- Connects the magnet ring of a frameless steering motor to the input of a reducer. Four in each vehicle, 480 a year.
- Datum: motor axis; z = 0 is the reducer's face, up positive.
- Reducer input: an 8 mm socket from z = −2.5 to 4.5, D-shaped up to 2.8, its flat 3.3 mm from the axis. Its end face at 4.5 carries the rotor's weight and the push of the wave washer above the bearing.
- Magnet ring: bore 33, outside 41.8, from z = 6 to 20. It turns in a stator of 43 mm bore.
- A 688 bearing (8 × 16 × 5) sits from z = 18.5 to 23.5, under a roof at 24.4. A wave washer between bearing and roof presses the rotor down with 20 N. The housing's boss round the bearing is 22 mm across and reaches down to z = 18, inside the magnet ring.
- The stator's windings begin at radius 22.8.
- Torque up to 1.4 N m in both directions, at up to 1,200 rpm. Dry, closed housing.

The magnets run only 0.6 mm from the stator, so stem, ring seat and bearing journal must share one axis. That makes this a turned part, finished from both ends in a collet.

The small D decides the material. At 1.4 N m, with 4.3 mm of flat in the socket, the pressure at the flat's edge comes to about 190 MPa and changes sides at every reversal. I take C45 steel rather than aluminium.

A thin flange, 37 mm across and 1.5 mm thick, does two things: its underside rests on the reducer's input at z = 4.5, and its top stops the magnet ring at 6. The drum above is 32.96 mm across and 11 mm long, which leaves a thin glue gap under the ring.

The journal is 8.006 mm, a light press in the 688. It ends at 23.2, just inside the bearing, so the hub can't touch the roof.

The part in FreeCAD (millimetres):

```python
"""Rotor hub."""

import math
import FreeCAD as App
import Part
from FreeCAD import Vector

MOTOR_CEILING = 23.5
LEAD = 0.5  # lead-in chamfer
ROTOR_FLAT, ROTOR_FLAT_TO = 3.3, 3  # the D of the reducer's 8 mm input
ROTOR_SEAT = 8.006  # k5 for the 688
ROTOR_HUB = [(0, -2), (3.99, -2, LEAD), (3.99, 4.5), (18.5, 4.5), (18.5, 6), (16.48, 6), (16.48, 17, LEAD), (5.2, 17), (5.2, MOTOR_CEILING - 5), (ROTOR_SEAT / 2, MOTOR_CEILING - 5), (ROTOR_SEAT / 2, MOTOR_CEILING - 0.3, LEAD), (0, MOTOR_CEILING - 0.3)]


def chamfered(section):
    """The corner points of a turned section, with its chamfers drawn out."""
    points = []
    for before, here, after in zip(section[-1:] + section[:-1], section, section[1:] + section[:1]):
        for other in (before, after) if len(here) > 2 else ():
            share = here[2] / math.dist(here[:2], other[:2])
            points.append((here[0] + (other[0] - here[0]) * share, here[1] + (other[1] - here[1]) * share))
        if len(here) == 2:
            points.append(here)
    return points


def half_section(section):
    points = [Vector(x, 0, z) for x, z in chamfered(section)]
    return Part.Face(Part.makePolygon(points + points[:1]))


hub = half_section(ROTOR_HUB).revolve(Vector(0, 0, 0), Vector(0, 0, 1), 360)
hub = hub.cut(Part.makeBox(2, 8, 10, Vector(ROTOR_FLAT, -4, ROTOR_FLAT_TO - 10)))

result = hub
Part.show(result)
```
